A palletizing robot's lower arm swings about the shoulder axis, from 42° back to 85° forward. Sideways sizes run from the robot's middle plane. On the near side a 360 mm reducer case, 18 M12 on 336 mm, meets it at 194 mm; on the same axis it holds a 125 × 22 mm bearing at 90 to 112 mm for a crank that swings within 86 mm of the plane. The elbow axis lies 1,280 mm up, with two 120 × 32.75 mm tapered bearings between ears 178 mm apart. Three buffers, 70 × 56 mm, stop the upper arm: one 156 mm forward and 835 up, two 21 mm back, 1,063 up and 120 to either side. The frame's buffers push it with 214 kN at 268 mm radius at both ends of travel. The drive gives 14.7 kN m; cables pass inside. 800 a year.

The crank needs the middle at the shoulder, yet the elbow must be centred. The arm therefore starts beside the crank on the near side and sweeps over to the middle plane higher up.

Such a curved hollow box is a job for a cored sand casting, here in ductile iron with 13 mm walls. The hollow is the cables' way, and three windows in the back let hands and core sand through. The worst load is a crash on the buffers: 214 kN × 0.268 m = 57 kN m at the hub, and at most 48 at the lowest window. Over a section modulus of roughly 0.33 million mm³, with the window cut out, that is about 145 MPa, below the iron's yield.

The hub is a 384 mm disc with a 6 mm deep recess for the reducer. Two tapered ears grow from its rim to 343 mm radius and meet the frame's buffers.

The head is 170 mm wide, 4 mm clear of each ear of the upper arm. Lugs on both sides and a thickened seat in front carry the three buffers.

CAD program (CadQuery, mm):

```python
"""Lower arm."""

import math
import cadquery as cq

X, Y, Z = (1, 0, 0), (0, 1, 0), (0, 0, 1)


def pos(x, y=0, z=0):
    return cq.Location(cq.Vector(x, y, z))


def rot(axis, angle):
    return cq.Location(cq.Vector(0, 0, 0), cq.Vector(*axis), angle)


def polar(radius, angle):
    return radius * math.cos(math.radians(angle)), radius * math.sin(math.radians(angle))


def ring(radius, count, start=0):
    return [pos(*polar(radius, start + 360 * k / count)) for k in range(count)]


def both(size):
    return -size, size


def near(y):
    """A face that looks to the near side, y from the arm's middle plane."""
    return pos(0, -y, 0) * rot(X, 90)


def far(y):
    return pos(0, y, 0) * rot(X, -90)


def up(z):
    return pos(0, 0, z)


def down(z):
    return pos(0, 0, z) * rot(X, 180)


def xz(x, z):
    return pos(x, 0, z)


LOWER_ARM = 1280
DRAFT = 1.5
STOCK = 3  # left on cast faces that are machined
LEAD_IN = 0.8
TOOLING = 8  # holes by which a casting is screwed to the machine's table
PITCH = {6: 1, 8: 1.25, 12: 1.75}
ELBOW_BEARING_D = 120  # 32213
CRANK_BEARING_D, CRANK_BEARING_W = 125, 22  # 6016
PIVOT_SEAL_D = 80


def housing_d(outer):
    """The middle of N7."""
    return round(outer - outer / 4000, 2)


GEAR_LENGTH, GEAR_CASE_R, GEAR_CASE_PCR, GEAR_SCREW, GEAR_SCREWS = 178, 180, 168, 12, 18
SPIGOT = 6
ARM_FACE_Y = 372  # the reducer's motor side
ARM_SEAT_Y = ARM_FACE_Y - GEAR_LENGTH
DAMPER = (70, 56, 60)
DAMPER_R = 231
FOLD_DAMPER_Y = 120
FOLD = 70
OVERRUN = 0.5
ZERO_HOLE = 8
ARM_ZERO = (278, 32)
EAR_W = 48
FORWARD_EAR, FORWARD_EAR_ANGLE = [(140, -108), (343, -16, 8), (343, EAR_W / 2, 8), (140, EAR_W / 2)], 205
REAR_EAR, REAR_EAR_ANGLE = [(r, -side, *corner) for r, side, *corner in FORWARD_EAR], ARM_ZERO[1]
ARM_WALL = 13
ARM_PLANE = cq.Plane((0, 0, 0), (0, 0, 1), (-1, 0, 0))
ARM_ROWS = [  # height, near side, far side, back, front, fullness, widest line
    (-122, -190, -94, -122, 128, 4, 0), (10, -190, -94, -122, 135, 4, 0), (150, -192, -94, -104, 168, 4, 0), (290, -190, -86, -68, 190, 4, 0),
    (440, -184, 5, -50, 200, 4, 0), (610, -168, 50, -48, 202, 4, 0), (800, -142, 66, -45, 186, 4, 0), (960, -110, 74, -42, 146, 4, 0),
    (1100, -84, 80, -42, 92, 4, 0), (1200, -81, 81, -48, 64, 4, 0), (LOWER_ARM, -79, 79, -54, 56, 4, 0)]
ARM_FLOOR = (190, -192, -93, -94, 176, 4, 0)  # where its hollow starts, clear of the hub's oil room
ARM_SUMP, ARM_SUMP_Y = [(-112, 62, 8), (-58, 108, 40), (0, 122, 60), (82, 98, 10), (60, 200), (-140, 200)], (112, 146)
ARM_WINDOWS = [(215, -140, 90, 44), (640, -52, 120, 62), (930, -18, 100, 56)]  # in the back: height, y, length, width
FOOT_R, FOOT_IN_Y, FOOT_BOSS_Y, FOOT_CORE, FOOT_DISH = 192, 148, 90, 113, (60, 30)
FOOT_FLOOR = [(0, -FOOT_DISH[0]), (90, -FOOT_DISH[0], 10), (100, -FOOT_DISH[1], 10), (138, -FOOT_DISH[1], 10)]  # stepped, so that a wall of 16 shuts the oil room
HEAD_R, HEAD_HALF, HEAD_GAP, HEAD_CORE, ELBOW_SEAT_Y = 82, 85, 24, 106, 41
INNER_SEAL_Y = 33
BEAM_SIDE = [(-800, 14), (-365, 74)]  # straights of the upper arm's underside
SADDLE_SIDE = [(105, 2), (440, 12)]


def outline(nodes, plane="XY"):
    """A closed wire from corners (x, y) and rounded corners (x, y, r)."""
    corners = [cq.Vector(n[0], n[1]) for n in nodes]
    turns = []
    for k, node in enumerate(nodes):
        corner = corners[k]
        if len(node) == 3:
            come = (corner - corners[k - 1]).normalized()
            go = (corners[(k + 1) % len(nodes)] - corner).normalized()
            half = math.acos(come.dot(go)) / 2
            back = node[2] * math.tan(half)
            bulge = node[2] * (1 / math.cos(half) - 1)
            turns.append((corner - come * back, corner + (go - come).normalized() * bulge, corner + go * back))
        else:
            turns.append((corner,))
    path = cq.Workplane(plane).moveTo(turns[0][0].x, turns[0][0].y)
    for k, turn in enumerate(turns):
        if k:
            path = path.lineTo(turn[0].x, turn[0].y)
        if len(turn) == 3:
            path = path.threePointArc(turn[1], turn[2])
    return path.close()


def oblong(x0, x1, y0, y1, radius):
    return outline([(x0, y0, radius), (x1, y0, radius), (x1, y1, radius), (x0, y1, radius)])


def disc(radius, x=0, y=0):
    return cq.Workplane().moveTo(x, y).circle(radius)


def placed(part, place):
    return cq.Workplane(obj=part.val().moved(place))


def pad(face, place, depth, edge=0, draft=DRAFT):
    """The face drawn out from a place by depth (either way), with draft, and with its free edges rounded."""
    part = face.extrude(abs(depth), combine=False, taper=draft)
    if edge:
        part = part.faces(">Z").edges().fillet(edge)
    if depth < 0:
        part = part.mirror("XY")
    return placed(part, place)


def turned(profile):
    """A solid about z from (radius, z) corners."""
    return outline(profile, "XZ").revolve(360, (0, 0, 0), (0, 1, 0))


def cuts(kind, d, depth, place, spots=(pos(0),)):
    """Machined rounds that go in along the place's -z. face: flat-bottomed; bore: the same, H7 unless sized by housing_d, with a lead-in; drill; tap."""
    tool = cutter(kind, d, depth).val()
    return cq.Workplane().newObject([tool.moved(place * spot) for spot in spots])


def faced(d, place, over=STOCK + 1):
    """A spot face that ends at the place."""
    return cuts("face", d, over, place * up(over))


def tap_drill(d, depth):
    return round(d - PITCH[d] + 0.01, 1), depth + 3 * PITCH[d]


def cutter(kind, d, depth):
    r = d / 2
    if kind == "tap":
        core, deep = tap_drill(d, depth)
        return turned([(0, 0), (r, 0), (r, -depth), (core / 2, -depth), (core / 2, -deep), (0, -deep - 0.3 * core)])
    mouth = [(r + LEAD_IN, 0), (r, -LEAD_IN)] if kind == "bore" else [(r, 0)]
    return turned([(0, 0), *mouth, (r, -depth), (0, -depth - 0.3 * d * (kind == "drill"))])


def cross_section(x, y0, y1, z0, z1, power, mid):
    """A rounded section across x, widest at mid, from where both halves lean in by twice the draft."""
    y, half, edges = (y0 + y1) / 2, (y1 - y0) / 2, []
    for high in (z1 - mid, z0 - mid):
        lean = math.tan(math.radians(2 * DRAFT)) * abs(high)
        turns = [k * math.pi / 400 for k in range(401)]
        rise = [abs(math.sin(t)) ** (2 / power) if 0 < k < 400 else 0 for k, t in enumerate(turns)]
        fine = [cq.Vector(x, y + (half - lean * r) * math.copysign(abs(math.cos(t)) ** (2 / power), math.cos(t)), mid + high * r) for t, r in zip(turns, rise)]
        run = [0]
        for a, b in zip(fine, fine[1:]):
            run.append(run[-1] + (b - a).Length)
        points, i = [fine[0]], 0
        for k in range(1, 12):
            s = run[-1] * k / 12
            while run[i + 1] <= s:
                i += 1
            points.append(fine[i] + (fine[i + 1] - fine[i]) * ((s - run[i]) / (run[i + 1] - run[i])))
        points.append(fine[-1])
        ways = [cq.Vector(0, -lean, way * high).normalized() * (run[-1] / 12) for way in (1, -1)]
        edges.append(cq.Edge.makeSpline(points, tangents=ways, parameters=list(range(13)), scale=False))
    return cq.Wire.assembleEdges(edges)


def lofted(rows, plane, count=24):
    """A smooth solid through rows, evened out on curves that never overshoot them."""
    steps = [math.hypot(b[0] - a[0], max(abs(v - u) for u, v in zip(a[1:5], b[1:5]))) for a, b in zip(rows, rows[1:])]
    rates = [[(v - u) / h for u, v in zip(a, b)] for a, b, h in zip(rows, rows[1:], steps)]
    slopes = [rates[0], *([2 * p * q / (p + q) if p * q > 0 else 0 for p, q in zip(a, b)] for a, b in zip(rates, rates[1:])), rates[-1]]
    sections = []
    for i in range(count):
        s, k = i * sum(steps) / (count - 1), 0
        while k < len(steps) - 1 and s > steps[k]:
            s, k = s - steps[k], k + 1
        t, h = s / steps[k], steps[k]
        row = [(1 + 2 * t) * (1 - t) ** 2 * a + t * (1 - t) ** 2 * h * p + t * t * (3 - 2 * t) * b + t * t * (t - 1) * h * q
               for a, b, p, q in zip(rows[k], rows[k + 1], slopes[k], slopes[k + 1])]
        sections.append(cross_section(*row).moved(cq.Location(plane)))
    return cq.Workplane(obj=cq.Solid.makeLoft(sections))


def middle(span):
    return (span[0] + span[1]) / 2


def length_of(span):
    return span[1] - span[0]


BACK_TAPS, BACK_BOSS = [pos(*spot) * rot(Y, 90) for spot in ((49, -62, 552), (42, -12, 1008))], 20
ARM_MOUNTS = [*(far(-FOOT_IN_Y) * rot(Z, angle) * pos(r, 0) for r, angle in ((158, 50), (180, -10))),
              *(tap * down(-BACK_BOSS) for tap in BACK_TAPS)]  # on the hub, and inside the back, where fingers reach them through its windows


def under_beam(start, end, x, y):
    """A damper's seat, such that its face lies on a straight of the upper arm's underside."""
    slope = (end[1] - start[1]) / (end[0] - start[0])
    return pos(x, y, start[1] + slope * (x - start[0])) * rot(Y, -math.degrees(math.atan(slope))) * up(-DAMPER[2])


BEAM_STOP = under_beam(*BEAM_SIDE, -480, 0)
FOLD_DAMPERS = [up(LOWER_ARM) * rot(Y, -FOLD - OVERRUN) * BEAM_STOP,
                *(up(LOWER_ARM) * rot(Y, FOLD + OVERRUN) * under_beam(*SADDLE_SIDE, 210, y) * up(2) for y in both(FOLD_DAMPER_Y))]
FOLD_LUG_Y = FOLD_DAMPER_Y + DAMPER[1] / 2
FOLD_LUG = [(-FOLD_LUG_Y, 0), (FOLD_LUG_Y, 0), (FOLD_LUG_Y, -24, 6), (60, -72, 20), (-60, -72, 20), (-FOLD_LUG_Y, -24, 6)]


def hub_outline(*ears):
    """A flange for a reducer's case, with the ears that meet the dampers."""
    hub = cq.Workplane().circle(FOOT_R).extrude(-1)
    for ear, angle in ears:
        hub = hub.union(outline(ear).extrude(-1).rotate((0, 0, 0), (0, 0, 1), angle))
    return hub.faces(">Z").wires().toPending()


def hub_dish(side, floor):
    """Cast hollow of a hub, inside the reducer's O-ring."""
    dish = turned([*floor, (148, -8), (150, STOCK), (GEAR_CASE_R - STOCK, STOCK), (GEAR_CASE_R - 1, 30), (0, 30)])
    return placed(dish, side(ARM_SEAT_Y))


def lower_arm_body():
    toe = ARM_ROWS[0]
    heel = [(toe[0] * math.sqrt(1 - f * f), toe[1], toe[2], toe[3] * f, toe[4] * f, *toe[5:]) for f in (0.25, 0.5, 0.7, 0.87)]
    hub = hub_outline((REAR_EAR, REAR_EAR_ANGLE), (FORWARD_EAR, FORWARD_EAR_ANGLE))
    body = (
        lofted(heel + ARM_ROWS[1:], ARM_PLANE, 36)
        .union(pad(hub, near(ARM_SEAT_Y + SPIGOT), FOOT_IN_Y - ARM_SEAT_Y - SPIGOT, 6))
        .union(pad(disc(84), near(120), FOOT_BOSS_Y - STOCK - 120, 3, draft=10))
    )
    head, other_half = (pad(disc(HEAD_R, 0, LOWER_ARM), near(0), depth, 5) for depth in both(HEAD_HALF + STOCK))
    lug_place = FOLD_DAMPERS[1] * pos(0, FOLD_DAMPER_Y) * rot(Z, 90) * near(-DAMPER[0] / 2)
    return body.union(head.union(other_half)).union(pad(outline(FOLD_LUG), lug_place, DAMPER[0], draft=0))


def lower_arm_rooms():
    w = ARM_WALL
    rows = [(x, y0 + w, y1 - w, z0 + w, z1 - w, *rest) for x, y0, y1, z0, z1, *rest in [ARM_FLOOR, *ARM_ROWS[3:-2]]]
    rooms = lofted(rows + [(1185, -45, 45, -30, 48, 4, 0)], ARM_PLANE)
    rooms = rooms.union(pad(outline(ARM_SUMP), near(ARM_SUMP_Y[0]), length_of(ARM_SUMP_Y), 6, draft=0))
    for mount in ARM_MOUNTS[2:]:
        rooms = rooms.cut(placed(turned([(0, -12), (19, -12), (15, 0), (0, 0)]), mount))
    rooms = rooms.cut(pad(oblong(-50, 50, -44, 44, 14), FOLD_DAMPERS[0] * up(-24), 60, draft=-15))
    rooms = rooms.union(pad(oblong(-41, 41, -34, 34, 8), FOLD_DAMPERS[0], 45, draft=-20))
    fork = outline([(-40, -110), (24, -110), (28, -50), (110, 10), (110, 110), (-110, 110), (-110, -62), (-44, -62)])
    rooms = rooms.union(pad(fork, up(LOWER_ARM) * near(-HEAD_GAP), 2 * HEAD_GAP, draft=0))
    for z, y, length, width in ARM_WINDOWS:
        rooms = rooms.union(cq.Workplane("YZ", origin=(75, y, z)).slot2D(length, width, 90).extrude(65, both=True))
    seal_r, core_r, end = PIVOT_SEAL_D / 2 - STOCK, HEAD_CORE / 2, HEAD_HALF + 10
    core = turned([(0, 0), (seal_r - LEAD_IN, 0), (seal_r, LEAD_IN), (seal_r, INNER_SEAL_Y),
                   (core_r - LEAD_IN, INNER_SEAL_Y), (core_r, INNER_SEAL_Y + LEAD_IN),
                   (core_r, end - LEAD_IN), (core_r - LEAD_IN, end), (0, end)])
    for side in (near, far):
        rooms = rooms.union(placed(core, up(LOWER_ARM) * side(0)))
    low = -CRANK_BEARING_W - 4
    return rooms.union(placed(turned([(0, low), (FOOT_CORE / 2, low), (FOOT_CORE / 2, 10), (0, 10)]), far(-FOOT_BOSS_Y)))


def hub_cuts(side):
    """The spigot of the reducer's case, then its screws."""
    return [cuts("bore", 2 * GEAR_CASE_R, SPIGOT, side(ARM_SEAT_Y + SPIGOT)),
            cuts("tap", GEAR_SCREW, 24, side(ARM_SEAT_Y), ring(GEAR_CASE_PCR, GEAR_SCREWS))]


FOOT_SEAT = [faced(170, far(-FOOT_BOSS_Y)),
             cuts("bore", CRANK_BEARING_D + 0.02, CRANK_BEARING_W + 1, far(-FOOT_BOSS_Y))]  # H7: the outer ring floats, as the crank has a reducer of its own
ELBOW_NIPPLES = [pos(HEAD_R - 1, y, LOWER_ARM) * rot(Y, 90) for y in both(middle((INNER_SEAL_Y, ELBOW_SEAT_Y)))]
ARM_CLAMPS = [cuts("drill", TOOLING, 56, near(ARM_SEAT_Y + SPIGOT), [pos(*polar(DAMPER_R, angle)) for angle in (REAR_EAR_ANGLE, FORWARD_EAR_ANGLE)]),
              *(cuts("drill", TOOLING, 60, xz(x, z) * side(y))
                for side, ys in ((near, (160, 90)), (far, (65, 85))) for (x, z), y in zip(((-60, 720), (-20, 1120)), ys))]


def head_seat(side):
    """Face, seat of the bearing and its outer seal, and seat of the inner seal."""
    head = up(LOWER_ARM)
    return [faced(2 * HEAD_R + 2, head * side(HEAD_HALF)),
            cuts("bore", housing_d(ELBOW_BEARING_D), HEAD_HALF - ELBOW_SEAT_Y, head * side(HEAD_HALF)),
            cuts("bore", PIVOT_SEAL_D, INNER_SEAL_Y - HEAD_GAP + 1, head * side(INNER_SEAL_Y))]


def lower_arm_jig_cuts():
    return [cuts("tap", 6, 11, pos(0), ARM_MOUNTS[:2]),
            cuts("tap", 6, BACK_BOSS + 3, pos(0), BACK_TAPS),
            cuts("tap", 8, 16, pos(0), FOLD_DAMPERS),
            cuts("tap", 6, 7, pos(0), ELBOW_NIPPLES),
            cuts("drill", 4, 30, pos(0), ELBOW_NIPPLES),
            cuts("bore", ZERO_HOLE, 56, xz(*polar(*ARM_ZERO)) * near(ARM_SEAT_Y + SPIGOT))]


arm = lower_arm_body().cut(lower_arm_rooms()).cut(hub_dish(near, FOOT_FLOOR))
for tools in (ARM_CLAMPS, hub_cuts(near), FOOT_SEAT, head_seat(near), head_seat(far), lower_arm_jig_cuts()):
    for tool in tools:
        arm = arm.cut(tool)

result = arm
```
